- Fixes the upper or lower edge of a monitor's glass to the plastic frame behind it. Two per monitor, 200,000 a year.
- Gap between glass and frame: 0.5 mm.
- Heights from the screen's centre: the frame's ledge begins at 170 mm and the glass ends at 174.5 mm. A dust seal presses on the front of the glass from 171 to 174 mm.
- Similar upright strips, 301.5 to 304.5 mm from the centre, end at 171 mm; the corners should close.
- Glass and its electronics weigh 0.81 kg, shared with the other strips.
- The frame is polycarbonate (65 millionths per degree), the glass grows by only 4. Fitted at 20 C, they run at about 40 C, and the glass must not be strained.

Between 20 and 40 C the frame's ends creep past the glass by 61 millionths x 20 x 304.5 mm = 0.37 mm, and its upper and lower edges by 61 millionths x 20 x 174 mm = 0.21 mm. At the corners the two add up, at right angles, to 0.43 mm. A rigid glue would pass that on to the glass. Closed-cell foam with acrylic adhesive on both faces shears instead, by up to 86% of its 0.5 mm thickness.

The weight is no difficulty: 8 N on this strip's 1,827 mm2 alone would be 0.004 N/mm2.

The strip is 3 mm wide and lies from 171 to 174 mm, straight behind the dust seal. The seal's pressure therefore passes through the glass into the tape and doesn't bend it. A length of 609 mm reaches the outer edges of the upright strips and closes the corners.

It is cut as a plain rectangle on a steel-rule die, which wastes little of a costly tape.

The model, in OpenSCAD:

```openscad
// Foam tape, drawn about its own centre, which lies 172.5 mm above or below the screen's. The glass is at z = 0.

$fn = 96;

GASKET_L = 609;
GASKET_W = 3;
TAPE_T = 0.5;  // foam tape between glass and frame, in line with the gasket

linear_extrude(TAPE_T)
    square([GASKET_L, GASKET_W], center = true);
```
